Six pivots of a pantograph arm share one bearing carrier, which is welded into a 25 mm steel plate or into the two 4 mm side walls of a box 70 mm wide. It holds two tapered roller bearings back to back, 50 × 90 × 21.75 mm, with cups 17 mm wide and a sealing ring beside each. Caps clamp the inner rings across a width of 76 mm, and the narrowest fork around it is 91 mm wide inside. A spacer with a 79.6 mm collar lies between the bearings and needs centring. The worst load on one bearing is 41 kN. Production needs 360 a year.

Because it is welded into structural steel and then bored, the hub is turned from S355, with its seats finished after welding so that distortion does not reach the bearings.

Its width of 76 mm matches the clamped width and leaves 7.5 mm on each side in the narrowest fork. From each end a seat of 89.96 mm runs 21.75 mm deep. The 90 mm cup is pressed against the shoulder, and the remaining 4.75 mm houses the sealing ring.

Between the seats stands a land of 80 mm bore, 32.5 mm long. It backs both cups and centres the spacer's collar with 0.2 mm all round.

The outside of 116 mm leaves 13 mm of wall round the seats, stiff enough to keep the cups round beside the weld. At 41 kN the pressure on a seat is 41,000 / (90 × 17) = 27 MPa.

The part in OpenSCAD (millimetres):

```openscad
// Hub.

$fn = 192;

HUB_D = 116;
HUB_W = 76;
HUB_BORE = 80;
BEARING_D = 90;
TAPERED_W = 21.75;
HUB_SEAT = BEARING_D - 0.04;

end = HUB_W / 2;
shoulder = HUB_W / 2 - TAPERED_W;

// Point at distance d from a towards b.
function towards(a, b, d) = a + d * (b - a) / norm(b - a);

// Round piece from the corners of its half section: [diameter, z] or [diameter, z, chamfer].
module turned(corners) {
    n = len(corners);
    flat = [for (c = corners) [c[0] / 2, c[1]]];
    points = [
        for (k = [0 : n - 1])
            each len(corners[k]) > 2
                ? [for (p = [flat[(k + n - 1) % n], flat[(k + 1) % n]])
                      towards(flat[k], p, corners[k][2])]
                : [flat[k]]
    ];
    rotate_extrude() polygon(points);
}

turned([
    [HUB_SEAT, -end, 0.8], [HUB_D, -end, 0.5], [HUB_D, end, 0.5], [HUB_SEAT, end, 0.8],
    [HUB_SEAT, shoulder], [HUB_BORE, shoulder], [HUB_BORE, -shoulder], [HUB_SEAT, -shoulder]
]);
```
